A 100 mm wafer lies on this plate while a press bears on it with up to 4.4 kN in vacuum at 550 °C; the plate rests on a flat heater 150 mm across, and its seat must lie 10 mm above that. It hangs in a frame with a 166 mm bore on three horizontal 3 mm pins, 3.5 mm above the heater, whose inner ends reach x = ±74 at y = −15 and y = 69 at x = −8 (from the wafer's centre), and it must grow freely and lose little heat to the frame. At 30°, 150° and 270°, arms 6.2 mm wide, with thin tongues ahead of them, slide radially below seat level, in to 52 mm from the centre, and a thermocouple with a flat 5 mm tip presses from below at the centre; 25 plates are needed a year.

Flatness when hot is the whole job, since the pressure is only 4,400 N / 7,854 mm² = 0.56 MPa. I use 420 stainless, which laps well: laser-cut from ground plate, drilled and milled, stress relieved, and only then lapped on both faces to 10 mm.

At 158 mm diameter it has 4 mm of air to the frame all round. The pins enter holes of 3.1 mm that run 3 mm deeper than the pins, so the plate can grow along them. Outside the wafer, 16 holes of 13.5 mm and 22 of 6 mm thin out the metal through which heat would run toward the pins.

Three notches 31 mm wide start at 51 mm radius and let the arms in below the seat; their outer corners are rounded to 4 mm. A flat-floored hole, 7 mm wide and 4 mm deep, brings the thermocouple within 6 mm of the wafer.

The model, in FreeCAD:

```python
"""Chuck insert. The holes round the lapped seat keep its heat from the frame."""

import FreeCAD as App
import Part
from FreeCAD import Vector

UP = Vector(0, 0, 1)
BACK = Vector(0, 1, 0)
SIDES = (-1, 1)

CHUCK_PROBE_IN = 4
CHUCK_TIP_D = 5
CHUCK_T = 10
INSERT_D = 158
FRAME_X = 96
FRAME_REAR = 91
INSERT_PINS = [(Vector(side * FRAME_X, -15, 3.5), Vector(side, 0, 0)) for side in SIDES] + [(Vector(-8, FRAME_REAR, 3.5), BACK)]
INSERT_PIN_L = 22
LARGE_HOLES = [(-22, 65.5), (-36, 50.5), (-7.5, 61.5), (5, 70), (19, 59), (37.5, 58), (-68.5, 11.5), (-61, -7.5), (-63, -29), (-46, -40), (-36, -58.5), (59.5, 7), (65, -13), (51, -28), (46.5, -48.5), (26, -53)]
SMALL_HOLES = [(-37, 62.5), (-23.5, 53.5), (16.5, 71.5), (28, 50), (36, 45), (-73, -3), (-69.5, -16.5), (-54, -18), (-50, -27), (-58, -43), (-49.5, -52), (-34, -44.5), (-25.5, -49.5), (70.5, 1.5), (54.5, -7), (52.5, -16.5), (64.5, -28.5), (58, -39.5), (41, -36), (34, -43), (36.5, -60), (25, -66)]
WAFER_D = 100
FLAG_ANGLES = (30, 150, 270)


def disc(d, z0, z1, at=(0, 0)):
    return Part.makeCylinder(d / 2, z1 - z0, Vector(at[0], at[1], z0))


def upright(shape):
    """The edges that rise along z."""
    return [e for e in shape.Edges if e.BoundBox.ZLength > 1]


def ring(inside, outside, z0, z1):
    return disc(outside, z0, z1).cut(disc(inside, z0, z1))


chuck_insert = disc(INSERT_D, 0, CHUCK_T)

x0 = WAFER_D / 2 + 1
pocket = Part.makeBox(INSERT_D - x0, 31, CHUCK_T, Vector(x0, -31 / 2, 0))
pocket = pocket.makeFillet(10, upright(pocket))
for a in FLAG_ANGLES:
    chuck_insert = chuck_insert.cut(pocket.rotated(Vector(0, 0, 0), UP, a))
chuck_insert = chuck_insert.removeSplitter()

horns = [e for e in upright(chuck_insert) if abs(e.CenterOfMass.y) > 1 and e.CenterOfMass.Length > INSERT_D / 2 - 1]
chuck_insert = chuck_insert.makeFillet(4, horns)

chuck_insert = chuck_insert.cut([disc(13.5, 0, CHUCK_T, at) for at in LARGE_HOLES])
chuck_insert = chuck_insert.cut([disc(6, 0, CHUCK_T, at) for at in SMALL_HOLES])
chuck_insert = chuck_insert.cut(ring(92, 95, CHUCK_T - 0.5, CHUCK_T))
for point, way in INSERT_PINS:
    depth = INSERT_PIN_L + 3
    chuck_insert = chuck_insert.cut(Part.makeCylinder(3.1 / 2, depth, point - way * depth, way))
chuck_insert = chuck_insert.cut(disc(CHUCK_TIP_D + 2, 0, CHUCK_PROBE_IN))  # the thermocouple's tip bears on its flat floor

result = chuck_insert.removeSplitter()
Part.show(result)
```
